Between a robot arm's elbow drive and its forearm, the direction turns by 90°, and cables must pass through inside. Measured from where the two centrelines cross, both neighbours have a 104.96 mm spigot that ends at 66 mm, with sixteen radial M3 threads at 74 mm and a 3 mm dowel standing 4 mm proud at 49.7 mm radius, on the side facing the other opening. Their 120 mm rims start at 77.5 mm or just beyond, with 114 mm recesses reaching to 80.5 mm, and a 7.5 mm rubber band covers each gap. The drive gives up to 217 N m; guests touch the part and staff wipe it; 400 a year.

A hollow quarter bend with two equal mouths is a natural casting, and 400 a year suits sand and a core better than a metal mould. I choose A356 with a 4.5 mm wall. A 120 mm tube of that wall sees only 217 N m / 45 cm³ = 5 MPa, so the wall follows from what fills well, not from strength.

Each mouth gets a turned 105 mm socket with a shoulder at 66 mm for the spigot to stop on. A 92 mm throat behind it leaves the way free for cables and plugs. The 113 mm collars reach to 80 mm, inside the neighbours' recesses, and their countersunk holes let the screw heads sink under the rubber bands.

As a bending load, 217 N m puts about 520 N on the worst of sixteen screws. A 3.1 mm hole in each shoulder takes the dowel. The outside is one smooth bend, easy to wipe.

The part in CadQuery (millimetres):

```python
"""Elbow."""

from math import cos, pi, radians, sin
import cadquery as cq

CAST_WALL = 4.5
ELBOW_FULLNESS = 2.2
SLIDE_RING = 0.5
PIN = 3
PIN_PLAY = 0.1
SCREW_SINK = 0.2
CLEARANCE = {2.5: 2.9, 3: 3.4, 4: 4.5, 6: 6.6, 8: 9}
COUNTERSINK = 2.24  # ISO 10642 head, in diameters


class Large:
    """Base, shoulder and elbow joint. z runs along the motor toward the output, x along the branch."""
    r, front, side, band = 60, 70, 70, 7.5
    collar_r, collar_length, socket_r, throat_r, floor = 56.5, 10, 52.5, 46, 5
    screw, seam_screws = 3, 16
    flange_top = 82

    band_back = front + SLIDE_RING
    next_face = band_back + band
    offset = next_face + side
    seam_z = (front + next_face) / 2
    collar_end = next_face - collar_length
    pin_r = socket_r - 2.8


def polar(r, angle):
    return r * cos(radians(angle)), r * sin(radians(angle))


def spaced(count):
    return [(k + 0.5) * 360 / count for k in range(count)]


def turned(points):
    return cq.Workplane("XZ").polyline(points).close().revolve(360, (0, 0, 0), (0, 1, 0)).val()


def countersunk(s):
    """Holes for the ring of ISO 10642 heads in a collar."""
    top, depth = s.collar_r - SCREW_SINK / 2, s.collar_r - s.socket_r + 1
    mouth, shank = COUNTERSINK * s.screw / 2 + 0.3, CLEARANCE[s.screw] / 2
    hole = (
        cq.Workplane("XZ", origin=(0, 0, s.seam_z))
        .polyline([
            (top - depth, 0),
            (top - depth, shank),
            (top + 0.3 - (mouth - shank), shank),
            (top + 0.3, mouth),
            (top + 0.3, 0),
        ])
        .close()
        .revolve(360, (0, 0, 0), (1, 0, 0))
        .val()
    )
    return cq.Compound.makeCompound(
        [hole.rotate(cq.Vector(0, 0, 0), cq.Vector(0, 0, 1), a) for a in spaced(s.seam_screws)]
    )


def socket(body, s, place):
    """A collar that takes a spigot, with its shoulder, its dowel hole and its ring of countersunk holes."""
    collar = turned([
        (s.collar_r - 0.3, s.collar_end),
        (s.collar_r, s.collar_end + 0.3),
        (s.collar_r, s.next_face),
        (s.socket_r, s.next_face),
        (s.socket_r, s.band_back + 0.5),  # a long lead-in, so that the spigot does not jam
        (s.socket_r + 0.5, s.collar_end),
    ])
    bore = turned([(0, s.collar_end), (s.socket_r, s.collar_end), (s.socket_r, s.flange_top), (0, s.flange_top)])
    dowel = (
        cq.Workplane("XY", origin=(s.pin_r, 0, s.flange_top))
        .circle((PIN + PIN_PLAY) / 2)
        .extrude(s.floor + 1)
        .val()
    )
    return (
        body.union(collar.moved(place))
        .cut(bore.moved(place))
        .cut(countersunk(s).moved(place))
        .cut(dowel.moved(place))
    )


STATIONS = [15 * k for k in range(24)]


def hoop(points):
    """A smooth closed section through one point at each station."""
    p = list(points) * 2

    def way(i):
        return (p[i + 1] - p[i - 1]) * (8 / 12) - (p[i + 2] - p[i - 2]) * (1 / 12)

    return cq.Wire.assembleEdges([
        cq.Edge.makeSpline(p[i:i + 9], tangents=[way(i), way(i + 8)], parameters=list(range(9)), scale=False)
        for i in (0, 8, 16)
    ])


def bend_span(s, turn, fullness, wall=0):
    """Middle and half length of a bend's oval section, measured from the corner where its end planes meet."""
    reach = lambda a, b, n: ((cos(turn) / a) ** n + (sin(turn) / b) ** n) ** (-1 / n)
    r = s.r - wall
    near, far = reach(s.side - r, s.front - r, 2), reach(s.side + r, s.front + r, fullness)
    return (far + near) / 2, (far - near) / 2


def bend(s, fullness, wall=0):
    """The flowing quarter bend from the output face round to the branch face."""
    sections = []
    for k in range(13):
        turn = k * pi / 24
        middle, half = bend_span(s, turn, fullness, wall)
        out = cq.Vector(-cos(turn), 0, -sin(turn))
        sections.append(hoop(
            cq.Vector(s.side, (s.r - wall) * v, s.front) + out * (middle - half * u)
            for u, v in (polar(1, a) for a in STATIONS)
        ))
    return cq.Workplane(obj=cq.Solid.makeLoft(sections))


def elbow_room():
    s = Large
    window = s.offset - s.flange_top - s.floor
    length = s.side + s.collar_length - window
    inside = cq.Workplane("XY").box(200, 200, 200).translate((window - 100, 0, window - 100))
    room = bend(s, ELBOW_FULLNESS, CAST_WALL).intersect(inside)
    for plane in ("XY", "YZ"):
        room = room.union(cq.Workplane(plane).workplane(offset=window - 1).circle(s.throat_r).extrude(length))
    return room


ELBOW_SOCKET = cq.Location(cq.Plane((0, 0, Large.offset), (1, 0, 0), (0, 0, -1)))
# Where the joint or tube lies that plugs into a housing's branch.
BRANCH = cq.Location(cq.Plane((Large.offset, 0, 0), (0, 0, 1), (-1, 0, 0)))

elbow = bend(Large, ELBOW_FULLNESS).cut(elbow_room())
elbow = socket(elbow, Large, ELBOW_SOCKET)
elbow = socket(elbow, Large, BRANCH)

result = elbow
```
